This shaft swings the right-hand jaw of a tunnel trap. Datum: its axis in the jaw's plane; x right seen from the front, y rearward, z up (mm), jaw open.

- It turns in two closed rings, 3.8 bore, near y = 4 and y = 74.
- A trip rod holds the open jaw down at x = 16 with 70 N.
- A 45 mm body must pass between the jaws. The fixed tine's tip is at x = -28.3, z = 19.8. An empty jaw must land on it.
- A torsion spring drives the shaft with 1.05 N m. Its coil, 10.5 bore, has its axis at x = -3.2 and runs from y = 76 to 112. At y = 112 its 2 mm end crosses the bore through the coil's axis, falling to the right at 54 degrees. The coil must not slide off rearward.
- Users tie on a 4 mm cord at the rear.
- Limits: x = 35, y = 140.
- Wet, gritty soil; 60,000 a year.

The closed rings decide how it is made. The 3.2 mm 301 stainless spring wire is formed with its front straight, threaded through coil and rings, then bent into the jaw.

To take the drive, the rear end turns back in an eye, and its return leg runs into the coil 6.4 mm from the shaft. The spring's end passes over this leg and under the shaft and bears on both. The pair is 9.6 mm across in a 10.5 mm bore. The leg runs 8 mm past the spring's end, so it stays engaged if the coil shifts.

The eye is 11.8 mm wide outside, too wide to enter the coil, so it also keeps the spring on. Inside it is 5.4 mm clear for the cord.

The jaw's 24 mm arm and 25 mm tine, leaning out 14 degrees, reach 39 mm from the axis. The fixed tip is 35 mm out, so the tine's flank lands on it.

The part in OpenSCAD (millimetres):

```openscad
// Shaft.

$fn = 96;

wire = 3.2;
bend_r = 3.3;  // about the wrap on its own diameter that this wire is sold to bear
moving_arm = 24;
moving_tine = 25;
moving_splay = 14;
shaft_end = 121.5;
tether_eye_r = 4.3;  // the eye is wider than the coil's bore, and grows with it
tether_eye_wrap = 220;
leg_spacing = 6.4;
return_leg_y = 104;  // the eye's return leg runs 8 mm past the tang into the coil

bend_lap = 0.2;  // degrees that a bend runs into the straight at each end

function polar(radius, angle) = radius * [cos(angle), sin(angle)];

function unit(v) = v / norm(v);

// Corners of a wire wrapped round a centre in XY from one angle to another, in about quarter turns.
function eye(center, start, end, radius) =
    let (count = round(abs(end - start) / 90), step = (end - start) / count)
    [for (i = [0 : count - 1])
        center + concat(polar(radius / cos(step / 2), start + step * (i + 0.5)), 0)];

// Half the angle between the two runs that meet at a corner.
function half_angle(corners, i) =
    acos(unit(corners[i - 1] - corners[i]) * unit(corners[i + 1] - corners[i])) / 2;

module straight(start, end) {
    run = end - start;
    translate(start)
        rotate([0, acos(run.z / norm(run)), atan2(run.y, run.x)])
            cylinder(d = wire, h = norm(run));
}

module bend(before, corner, after, radius) {
    back = unit(before - corner);
    ahead = unit(after - corner);
    half = acos(back * ahead) / 2;
    center = corner + unit(back + ahead) * radius / sin(half);
    arc_start = corner + back * radius / tan(half);

    // x points to the start of the arc, y along the wire
    x = unit(arc_start - center);
    y = -back;
    z = cross(x, y);
    multmatrix([
        [x.x, y.x, z.x, center.x],
        [x.y, y.y, z.y, center.y],
        [x.z, y.z, z.z, center.z],
        [0, 0, 0, 1],
    ])
        rotate([0, 0, -bend_lap])
            rotate_extrude(angle = 180 - 2 * half + 2 * bend_lap)
                translate([radius, 0])
                    circle(d = wire);
}

// Straight runs between the corners, joined by a tangent arc at each inner corner.
module bent_wire(corners, radii) {
    last = len(corners) - 1;
    setback = [
        0,
        for (i = [1 : last - 1]) radii[i - 1] / tan(half_angle(corners, i)),
        0,
    ];

    union() {
        for (i = [0 : last - 1]) {
            along = unit(corners[i + 1] - corners[i]);
            straight(corners[i] + along * setback[i], corners[i + 1] - along * setback[i + 1]);
        }
        for (i = [1 : last - 1])
            bend(corners[i - 1], corners[i], corners[i + 1], radii[i - 1]);
    }
}

elbow = [moving_arm, 0, 0];
tine = polar(moving_tine, 90 - moving_splay);
tip = elbow + [tine.x, 0, tine.y];
loop = eye([-tether_eye_r, shaft_end - tether_eye_r, 0], 0, tether_eye_wrap, tether_eye_r);
loop_end = loop[len(loop) - 1];
run_in = (-leg_spacing - loop_end.x) / tan(tether_eye_wrap - 180);
corners = [
    tip, elbow, [0, 0, 0],  // moving jaw
    each loop,  // tether eye
    [-leg_spacing, loop_end.y - run_in, 0], [-leg_spacing, return_leg_y, 0],  // return leg
];
radii = [bend_r, bend_r, for (corner = loop) tether_eye_r - 0.1, bend_r];

bent_wire(corners, radii);
```
